- Back of a film carriage that rides up a mast. It joins the base plate, the top and the trolley.
- Datum: the trolley's centre plane (y = 0), the trolley's rear contact face (x = 0, x rearward), and the base plate's upper face (z = 0).
- Base welded below; top plate's underside at z = 550, borne by a ledge that is welded on from y = 20 to 190.
- Trolley: four M8 screws at y = ±78, z = 87 and 263.
- Cable-chain bracket: two M5 screws at y = −23, z = 203 and 217. Cable clamp: M5 at y = −72, z = 147.
- A 15-pole connector faces left at y = −100, centred at x = 17, z = 422: M4 screws 70 mm apart, and two lead holes.
- A 20 kg roll stands on the base at x = 210, y = −160.
- Driven stretch rollers turn behind it, from about x = 140. It is part of their guard: no gap over 20 mm. At full lift the mast in front of it ends at z = 330.
- It overhangs the vehicle's rear axle, so every kilogram counts.
- 400 a year.

A folded channel is stiff against the roll's overhang without welded ribs. It is laser-cut from 4 mm S235, which welds to the base and ledge, with a web 305 mm wide, 550 mm high, and lips 28 mm deep.

Two rows of four slots, 18 mm wide and 125 and 255 mm high, take out about 0.85 kg. They lie between the trolley's screws. The strip left between the rows carries the cable-chain bracket.

An open window, 90 mm wide, in place of each row would save 0.2 kg more, but 20 mm is allowed. At full lift the upper window's top 170 mm would stand above the mast, and a hand could reach through to the stretch rollers. The lower one would stay behind the mast, but the gap between mast and web is 22 mm. The rollers turn 136 mm behind the slots, where ISO 13857 asks for 120 mm. The bars between the slots are 10 mm wide.

At the lower slots the roll's 20 kg × 9.81 × 0.21 m = 41 Nm meets a section modulus of about 1,760 mm³: 23 MPa. Its 0.16 m to the left adds 31 Nm in the web's own plane, which is under 1 MPa. The slots' corners are rounded to 8 mm.

The left lip doubles as the connector's panel, with 4.5 mm screw holes and two 12.5 mm holes for its leads. The trolley's screws pass through 9 mm holes, which let the carriage be squared up.

The model, in FreeCAD:

```python
"""Carriage upright, drawn in the vehicle's coordinates: the brief's datum lies at x = 306, y = 0, z = 920."""

import FreeCAD as App
import Part
from FreeCAD import Vector

SIDES = (-1, 1)  # left, right
TROLLEY_Z = 1095
TROLLEY_H = 240
CHEEK_T = 8
LUG_X = 298
LUG_H = 64
LUG_SCREW_Y, LUG_Z = 78, (TROLLEY_H - LUG_H) / 2
CARRIAGE_SCREWS = [(s * LUG_SCREW_Y, TROLLEY_Z + t * LUG_Z) for s in SIDES for t in SIDES]
UPRIGHT_X, UPRIGHT_T, UPRIGHT_Y, UPRIGHT_LIP = LUG_X + CHEEK_T, 4, (-100, 205), 28
BASE_Z, PLATE_T, TOP_Z = 912, 8, 1470
BASE_TOP = BASE_Z + PLATE_T
PLUG_AT = (UPRIGHT_X + 17, 1342)
PLUG_HOLE, (PLUG_SCREWS, PLUG_LEADS) = 12.5, ([(PLUG_AT[0], PLUG_AT[1] + s * z) for s in SIDES] for z in (35, 10))
TRACK_R = 38
TRACK_ENDS = (TROLLEY_Z - 20, TROLLEY_Z + 50)
TRACK_HOLES = [(-15, -8), (-15, -22)]
TRACK_SCREWS = [[(s * (TRACK_R + u), z + v) for u, v in TRACK_HOLES] for s, z in zip((1, -1), TRACK_ENDS)]
SADDLE_AT = (-72, TROLLEY_Z - 28)


def channel_block(x, y0, y1, length, radius):
    """An upright block with its two vertical edges at x rounded."""
    block = Part.makeBox(length, y1 - y0, TOP_Z - BASE_TOP, Vector(x, y0, BASE_TOP))
    edges = [e for e in block.Edges if e.BoundBox.ZLength > 1 and abs(e.CenterOfMass.x - x) < 0.01]
    return block.makeFillet(radius, edges)


def web_slot(y0, y1, z0, z1, radius):
    """A cutter through the web with rounded corners."""
    block = Part.makeBox(UPRIGHT_T, y1 - y0, z1 - z0, Vector(UPRIGHT_X, y0, z0))
    edges = [e for e in block.Edges if e.BoundBox.YLength < 0.01 and e.BoundBox.ZLength < 0.01]
    return block.makeFillet(radius, edges)


def web_holes(d, centres):
    return [Part.makeCylinder(d / 2, UPRIGHT_T, Vector(UPRIGHT_X, y, z), Vector(1, 0, 0)) for y, z in centres]


def lip_holes(d, centres):
    return [Part.makeCylinder(d / 2, UPRIGHT_T, Vector(x, left, z), Vector(0, 1, 0)) for x, z in centres]


left, right = UPRIGHT_Y

# bent sheet; each inside radius is one thickness
outside = channel_block(UPRIGHT_X, left, right, UPRIGHT_LIP, 2 * UPRIGHT_T)
inside = channel_block(UPRIGHT_X + UPRIGHT_T, left + UPRIGHT_T, right - UPRIGHT_T, UPRIGHT_LIP, UPRIGHT_T)
upright = outside.cut(inside)

cutters = web_holes(9, CARRIAGE_SCREWS)
cutters += web_holes(5.5, [*TRACK_SCREWS[1], SADDLE_AT])
for low, high in ((BASE_TOP + 50, TRACK_ENDS[1] - 50), (TRACK_ENDS[1] + 20, TOP_Z - 50)):
    for y in (-42, -14, 14, 42):  # slots of 18 keep hands from the stretch rollers
        cutters.append(web_slot(y - 9, y + 9, low, high, 8))  # saves weight behind the axle
cutters += lip_holes(4.5, PLUG_SCREWS)
cutters += lip_holes(PLUG_HOLE, PLUG_LEADS)

result = upright.cut(cutters).removeSplitter()
Part.show(result)
```
